Spare steel rods lie butts down at 39 degrees in an outdoor rack, between two side sheets 116 mm apart. We need the piece that closes the rack's rear and top and stops the rods from sliding out. From the rack's lower rear corner, the sides' rear edge rises 160 mm square to the rods; from there the top edge runs forward for 310 mm at 42 degrees to the ground. The rods lie on a floor sheet that fills the width between the sides and runs out into the rain beyond the roof; its lower end stops 2 mm in front of the rear edge, with its top 62 mm up that edge. The rods' butts rest between 62 and 98 mm up the rear edge, four side by side and two on top, over the middle 76 mm of the width. Twelve rods weigh 20 kg and push with 124 N along the slope. Make 120 a year.

Rear wall and roof are one 2 mm DC01 sheet with a single bend, which saves a weld seam at the upper corner, where rain would enter. The included angle is 93 degrees, since the roof climbs 3 degrees more steeply than the rods. The inside radius is 2 mm, one sheet thickness.

The sheet is 116 mm wide, to fit between the sides and be welded to them. If only the 36 mm band behind the butts, of which the drain holes leave 30 mm or 20 mm³, carried the 124 N, which press on the middle 76 mm of that span, it would see 124 / 2 x (116 / 2 - 76 / 4) / 20 mm³ = 121 MPa. DC01 yields at 140 MPa or more, so no rib is needed.

The roof runs the full 310 mm. The rear wall is 148 mm long and stops 12 mm short of the lower corner, so that water under the floor can leave at the lowest point.

Rain also runs down on top of the floor, and behind a closed wall it would stand at the rods' butts. Five drain holes of 6 mm let it out. They are centred 65 mm up the rear edge, so that they begin level with the floor's top. One is in the middle of the width and the others are 19 and 38 mm to each side, which puts them between the four lower rods and just beside the outer two.

The part in OpenSCAD (millimetres):

```openscad
// Rack roof.

$fn = 96;

SHEET = 2;
RACK_W = 120;
RACK_SLOPE = 39;
RACK_BACK = 160;
RACK_ROOF = [42, 310];  // angle, length
// just over the floor, between and beside the lower rods
DRAIN_D = 6;
DRAIN_RISE = 65;
DRAIN_PITCH = 19;
DRAIN_COUNT = 5;

function polar(radius, angle, centre = [0, 0]) =
    centre + radius * [cos(angle), sin(angle)];

function arc(radius, from, to, centre, steps = 24) =
    [for (i = [0:steps]) polar(radius, from + (to - from) * i / steps, centre)];

function on_rack(along, across) =
    polar(along, RACK_SLOPE) + polar(across, RACK_SLOPE + 90);

RACK_INSIDE = RACK_W - 2 * SHEET;
RACK_CORNER = on_rack(0, RACK_BACK);
RACK_EAVES = polar(RACK_ROOF[1], RACK_ROOF[0], RACK_CORNER);
RACK_FOOT = on_rack(0, 12);

// The section of the sheet, bent to an inside radius of one thickness.
module folded() {
    roof_in = polar(1, RACK_ROOF[0] - 90);  // from the outer to the inner face
    back_in = polar(1, RACK_SLOPE);
    bend = RACK_CORNER + (roof_in + back_in) * 2 * SHEET / (1 + roof_in * back_in);
    roof_end = RACK_ROOF[0] + 90;
    back_end = RACK_SLOPE + 180;

    polygon(concat(
        [RACK_EAVES],
        arc(2 * SHEET, roof_end, back_end, bend),
        [RACK_FOOT, RACK_FOOT + SHEET * back_in],
        arc(SHEET, back_end, roof_end, bend),
        [RACK_EAVES + SHEET * roof_in]
    ));
}

difference() {
    rotate([90, 0, 0])
        linear_extrude(height = RACK_INSIDE, center = true)
            folded();

    // drain holes for the rain on the floor
    drain = on_rack(0, DRAIN_RISE);
    for (i = [0:DRAIN_COUNT - 1])
        translate([drain[0], (i - (DRAIN_COUNT - 1) / 2) * DRAIN_PITCH, drain[1]])
            rotate([0, 90 - RACK_SLOPE, 0])
                cylinder(d = DRAIN_D, h = 4 * SHEET, center = true);
}
```
